- Covers one end of a spinning wet brush, 140 across, and on the front head carries one end of a spray bar.
- Datum: brush axis at the end plate's outer face; x forward, y inward, z up. The bristles end at y 50.
- Seat: a flat shelf at z 30.6, from x −133 to 89 and y 0 to 45. M3 threads at y 8, x −71, 4 and 79; another at x −92, y 36.
- Spray bar: axis at x 92.5, z 59.8, along y. Its clamp, at y 59, needs a flat seat 18 from the axis and two M4 threads 24 apart.
- A water elbow, 12 across, runs horizontally back from the bar at y 30.
- The same part must serve both heads: 300 a year.
- Spray, grit and knocks; keep 10 clear of the bristles.

A cover with a flat roof, two slopes and a closed outer end can be folded from one sheet, so it needs no press tool at 300 a year. I use 1.52 mm 5052-H32 with five folds.

The roof's underside is 82 above the brush axis, 12 clear of the bristles. The hood reaches in to y 76 and so covers the last 26 mm of the brush. The front slope leans at 66 degrees and lies exactly 18 from the spray bar's axis, so the clamp sits flat on it, held by two M4 clinch nuts.

An 18 mm hole in this slope lets the water elbow through. Along the outer end a flange takes three M3 screws, and a foot at the rear takes the fourth. The slopes run on to within 0.6 of the end wall, which closes the corners without welding. Two small holes pierce the roof.

The model, in CadQuery:

```python
"""Idle hood.

The origin is the middle of the head's hinge, not the brief's datum, which lies here at x 181.8, y -600, z 5. The axes point the same ways.
"""

import math
import cadquery as cq

THIN = 1.52
MEDIUM = 2.28
CLEAR = {3: 3.4, 4: 4.5, 5: 5.5, 6: 6.6, 8: 8.5, 10: 10.5, 16: 16.5, 22: 22.5}
CLINCH = {3: (4.2, 6.3, 1.5), 4: (5.4, 7.9, 2), 5: (6.35, 8.7, 2)}  # self-clinching nuts: hole, outside, height
HEAD_Y = 600
BEAM_BACK = 49
BEAM_W = 50.8
BEAM_H = 66.675
BEAM_X = BEAM_BACK + BEAM_W / 2
SHELF_TOP = BEAM_H / 2 + MEDIUM
ARM_Y = 558
ARM_T = 12.7
SHELF_SCREW_X = 15
ARM_SCREW_Y = ARM_Y + ARM_T / 2
WATER_Y = 570
HOOD_IN, HOOD_OUT, HOOD_TOP, HOOD_XS, HOOD_REAR, HOOD_FRONT, HOOD_FOOT = 524, 587.5, 88.5, (130, 244), 58, 66, 16
HOOD_SCREW_XS, HOOD_SCREW_Y, HOOD_PINHOLES, CORNER_GAP = (111, 186, 261), 592, (149, 225), 0.6
HOOD_HEEL = HOOD_XS[0] - (HOOD_TOP - SHELF_TOP - THIN) / math.tan(math.radians(HOOD_REAR))
CLAMP_DOWN = 34
CLAMP_Y = 541
CLAMP_H = 18
CLAMP_SCREW = 12
ELBOW_DOWN = CLAMP_DOWN - CLAMP_H / math.tan(math.radians(HOOD_FRONT))
SIDES = (-1, 1)


def polar(r, angle):
    return r * math.cos(math.radians(angle)), r * math.sin(math.radians(angle))


def folded(path, t):
    """The section of a sheet that lies to the right of a path, bent at an inside radius of one thickness."""
    path = [cq.Vector(*p) for p in path]
    ways = [(b - a).normalized() for a, b in zip(path, path[1:])]
    rights = [cq.Vector(w.y, -w.x) for w in ways]
    back = [p + (a + b) * (t / (1 + a.dot(b))) for p, a, b in zip(path, [rights[0], *rights], [*rights, rights[-1]])]
    section = cq.Sketch().polygon([*back, *path[::-1], back[0]])
    for front, rear, a, b in zip(path[1:], back[1:], ways, ways[1:]):
        for corner, radius in zip((front, rear), (t, 2 * t) if a.cross(b).z > 0 else (2 * t, t)):
            section = section.reset().vertices(cq.NearestToPointSelector(corner.toTuple())).fillet(radius)
    return section.reset()


def across(y):
    return cq.Workplane("XZ", origin=(0, -y, 0))


def along(x):
    return cq.Workplane("YZ", origin=(x, 0, 0))


def level(z):
    return cq.Workplane("XY", origin=(0, 0, z))


def rear(z):
    return HOOD_XS[0] - (HOOD_TOP - z) / math.tan(math.radians(HOOD_REAR)), z


def front(z):
    return HOOD_XS[1] + (HOOD_TOP - z) / math.tan(math.radians(HOOD_FRONT)), z


bend, foot = 2 * THIN, SHELF_TOP + THIN
toe = front(SHELF_TOP + 1)
flat = (HOOD_XS[0] + bend * math.tan(math.radians(HOOD_REAR / 2)), HOOD_XS[1] - bend * math.tan(math.radians(HOOD_FRONT / 2)))
high, low = HOOD_TOP - bend - 0.5, SHELF_TOP + bend + 0.5

arch = [(HOOD_HEEL - HOOD_FOOT, foot), (HOOD_HEEL, foot), (HOOD_XS[0], HOOD_TOP), (HOOD_XS[1], HOOD_TOP), toe]
hood = across(HOOD_IN).placeSketch(folded(arch, THIN)).extrude(HOOD_OUT - bend - HOOD_IN)
for slope in ([rear(low), rear(high)], [front(high), toe]):  # the slopes run on to close the corners
    hood = hood.union(across(HOOD_IN).placeSketch(folded(slope, THIN)).extrude(HOOD_OUT - THIN - CORNER_GAP - HOOD_IN))

eave = [(-HOOD_OUT, high - 1), (-HOOD_OUT, HOOD_TOP), (-(HOOD_OUT - bend - 1), HOOD_TOP)]
hood = hood.union(along(flat[0]).placeSketch(folded(eave, THIN)).extrude(flat[1] - flat[0]))

wall = across(HOOD_OUT - THIN).polyline([rear(low), front(low), front(high), rear(high)]).close().extrude(THIN)
hood = hood.union(wall)

flange = [(-(HEAD_Y - 0.5), foot), (-HOOD_OUT, foot), (-HOOD_OUT, low + 0.5)]
start, end = rear(low + 0.5)[0], front(low + 0.5)[0]
hood = hood.union(along(start).placeSketch(folded(flange, THIN)).extrude(end - start))

# the front slope, with its x running down it
run, drop = polar(1, HOOD_FRONT)
on_slope = cq.Workplane(cq.Plane(origin=(HOOD_XS[1], 0, HOOD_TOP), xDir=(run, 0, -drop), normal=(drop, 0, run)))

hood_screws = [(x, -HOOD_SCREW_Y) for x in HOOD_SCREW_XS]
arm_screw = (BEAM_X + SHELF_SCREW_X, -ARM_SCREW_Y)
clamp_nuts = [(CLAMP_DOWN + s * CLAMP_SCREW, -CLAMP_Y) for s in SIDES]

hood = hood.copyWorkplane(level(foot)).pushPoints([*hood_screws, arm_screw]).hole(CLEAR[3], THIN)
hood = hood.copyWorkplane(level(HOOD_TOP)).pushPoints([(x, -(HOOD_IN + 6)) for x in HOOD_PINHOLES]).hole(3.2, THIN)
hood = hood.copyWorkplane(on_slope).pushPoints(clamp_nuts).hole(CLINCH[4][0], THIN)
hood = hood.copyWorkplane(on_slope).pushPoints([(ELBOW_DOWN, -WATER_Y)]).hole(18, THIN)  # for the water elbow

result = hood
```
